Two 18650 cells, 18.4 mm in diameter and 45 g each, lie side by side above a circuit board, with one of these at each end of the pair. With the datum midway between the cells' axes at their end face, and y running along the cells, the axes are at x ±10 mm and the board's top is 12.9 mm below. A 2.2 mm screw passes through the board into a stud at x 24, y 4 mm. A metal strip 28 x 10 mm is welded across both cell ends after the holder is on, and an 18 mm wide tail runs from it down to the board. The next pair leaves 2.4 mm beyond the end face. Charging warms the cells to 48 °C at most; plastics are V-0. Eight go in each module, 240,000 a year.

The holder keeps the cells apart, off the board and in place lengthwise, yet leaves their ends open for welding. It is injection moulded in PC-ABS V0 and pulled along the cells; a side core forms the screw's slot.

- Two joined rings have bores of 18.6 mm at the end face, opening to 18.9 mm at the mouth. The cells enter easily, and the gap takes glue.
- Walls are 1.5 mm at the end face, and the rings are 8 mm long.
- Lips 1.2 mm thick stop the cells. They leave a band 12 mm high for the strip and a 20 mm gap for its tail, so the electrodes reach the welds and the strip lies below the lips.
- Two legs stand on the board and carry the cells 3.7 mm above it.
- One ear, 3 mm thick, takes the screw. Its slot is 3 mm long, which allows for the cells' length tolerance.

The model, in CadQuery:

```python
"""Cell holder. Two rings on legs, with lips over the cells' ends, and an ear that is screwed down through the board.
Origin: between the cells at their end; the rings run along +y."""

import math
import cadquery as cq

width = 69
height = 43
draft_angle = 0.5
mid = height / 2
small_hole = 2.4
board_z = 7
board_t = 1.57
board_top = board_z + board_t
cell_x = 10
socket_d, holder_wall, holder_l, holder_lip, holder_draft = 18.6, 1.5, 8, 1.2, 1
leg_x, leg_w, ear_x, ear_w, ear_t, ear_slot = 19.5, 2.2, 24, 6, 3, (3, small_hole)
strip_h = 10
tail_w = 18

ring_d, sole = socket_d + 2 * holder_wall, board_top - mid
cells = [(-cell_x, 0), (cell_x, 0)]

# One ring on its leg, then its mirror image; on "ZX" the local axes are z and x
side = (
    cq.Workplane("ZX")
    .moveTo(0, cell_x)
    .circle(ring_d / 2)
    .extrude(holder_l, taper=holder_draft)
    .moveTo((sole - 1) / 2, leg_x)
    .rect(-sole - 1, leg_w)
    .extrude(holder_l, taper=holder_draft)
)
holder = side.union(side.mirror("YZ"))

# The bores are widest at the open end
bores = (
    cq.Workplane("XZ", origin=(0, holder_l, 0))
    .pushPoints(cells)
    .circle(socket_d / 2 + holder_l * math.tan(math.radians(holder_draft)))
    .extrude(holder_l, taper=holder_draft)
)
holder = holder.cut(bores)

ear = (
    cq.Workplane("ZX")
    .moveTo(sole + ear_t / 2, (leg_x + ear_x + ear_w / 2) / 2)
    .rect(ear_t, ear_x + ear_w / 2 - leg_x)
    .extrude(holder_l, taper=draft_angle)
)
ear_hole = (
    cq.Workplane("XY", origin=(ear_x, holder_l / 2, sole))
    .slot2D(*ear_slot, angle=90)
    .extrude(ear_t)
)
holder = holder.union(ear).cut(ear_hole)

lips = (
    cq.Sketch()
    .push(cells)
    .circle(ring_d / 2)
    .reset()
    .rect(width, strip_h + 2, mode="s")
    .push([(0, -ring_d / 2)])
    .rect(tail_w + 2, ring_d, mode="s")
    .reset()
)
result = holder.union(cq.Workplane("XZ").placeSketch(lips).extrude(holder_lip))
```
